Under a granulator's rotor, a hinged cradle holds the screen. Its apron is the front wall of the screen chamber and the roof over the front of the bin. x is from the middle, y rearward from the rotor axis, z up from the floor.

- Chamber side walls: inner faces x ±152, 12 thick, front edges y -188, lower edges z 380. Deck underside: z 465.
- Bin: front y -228, sides x ±174.5, rim z 376. The bin door's inner face is at y -266.
- Two ribs, 10 thick with outer faces at x ±151, end at y -185. Gussets continue them in front, under a tongue clamped at y -248.
- Jammed scrap loads that clamp with 1,981 N.
- The cradle swings down about y 195, z 450, between bin guides at x ±176, until the apron meets the floor at z 113.
- Chips up to 8 mm must stay inside; 200 a year.

One sheet, folded once to an L, makes both wall and roof, so no seam lies where chips collect. It is 3 mm S235, laser cut.

The upright leaf is 302 wide and ends at z 464.2. That leaves 1 at each side wall and 0.8 under the deck: enough to swing, and too little for an 8 mm chip.

The roof lies at z 380, 4 above the bin's rim, and runs forward to y -262, 4 short of the door. In front it widens to x ±173.5 and so covers the bin almost to its sides. These wings stop at y -195. Further back they would run into the side walls, which start at the same height, and they would also foul the fold.

The clamp's 1,981 N does not need a thick leaf. Ribs and gussets face each other across it, so the force passes straight through the sheet instead of bending it.

The part in build123d (millimetres):

```python
"""Cradle apron."""

from math import acos, sin, tan
from build123d import *

BASE_TOP = 465
BIN_X = 174.5
ROOF_Z = 380
CRADLE_X = 151
APRON_T = 3
APRON_Y = -185
APRON_FRONT = -262
APRON_X = BIN_X - 1
APRON_WING_Y = APRON_Y - 10
SCREEN_PLAY = 0.8


def rounded_corners(points):
    """For each corner (u, v) or (u, v, radius), its point or the three points of its arc."""
    corners, arcs = [Vector(*p[:2]) for p in points], []
    for k, (point, here) in enumerate(zip(points, corners)):
        radius = point[2] if len(point) > 2 else 0
        if not radius:
            arcs.append([here])
            continue
        back, on = (corners[k - 1] - here).normalized(), (corners[(k + 1) % len(points)] - here).normalized()
        half = acos(back.dot(on)) / 2
        leg = radius / tan(half)
        arcs.append([here + back * leg, here + (back + on).normalized() * (radius / sin(half) - radius), here + on * leg])
    return arcs


def outline(points):
    """A face from corners (u, v) or (u, v, radius)."""
    arcs, edges = rounded_corners(points), []
    for arc, following in zip(arcs, arcs[1:] + arcs[:1]):
        if len(arc) == 3:
            edges.append(Edge.make_three_point_arc(*arc))
        if (following[0] - arc[-1]).length > 1e-6:
            edges.append(Edge.make_line(arc[-1], following[0]))
    return Face(Wire(edges))


def rect(u0, u1, v0, v1, radius=0):
    return outline([(u0, v0, radius), (u1, v0, radius), (u1, v1, radius), (u0, v1, radius)])


def folded(points, t, radius=None):
    """The section of a bent sheet: one face follows the points, the metal lies on their left."""
    radius, path = radius or t, [Vector(*p) for p in points]
    ways = [(b - a).normalized() for a, b in zip(path, path[1:])]
    near, far = [], []
    for here, before, after in zip(path, ways[:1] + ways, ways + ways[-1:]):
        across = Vector(-before.Y - after.Y, before.X + after.X) * (t / (1 + before.dot(after)))
        turn = before.cross(after).Z
        radii = (0, 0) if abs(turn) < 1e-9 else (radius + t, radius) if turn > 0 else (radius, radius + t)
        near.append((here.X, here.Y, radii[0]))
        far.append((here.X + across.X, here.Y + across.Y, radii[1]))
    return outline(near + far[::-1])


def pad(axis, sketch, start, end, mode=Mode.ADD, frame=Location()):
    """Extrudes a sketch along an axis; it is drawn in (y, z) for X, (x, z) for Y and (x, y) for Z."""
    plane, way = {"X": (Plane.YZ, 1), "Y": (Plane.XZ, -1), "Z": (Plane.XY, 1)}[axis]
    plane = Plane(frame * plane.offset(way * start).location)
    faces = sketch if isinstance(sketch, list) else [sketch]
    extrude([plane.location * face for face in faces], amount=way * (end - start), dir=plane.z_dir, mode=mode)


with BuildPart() as p:
    pad("X", folded([(APRON_FRONT, ROOF_Z), (APRON_Y, ROOF_Z), (APRON_Y, BASE_TOP - SCREEN_PLAY)], APRON_T), -CRADLE_X, CRADLE_X)
    pad("Z", rect(-APRON_X, APRON_X, APRON_FRONT, APRON_WING_Y), ROOF_Z, ROOF_Z + APRON_T)

result = p.part
```
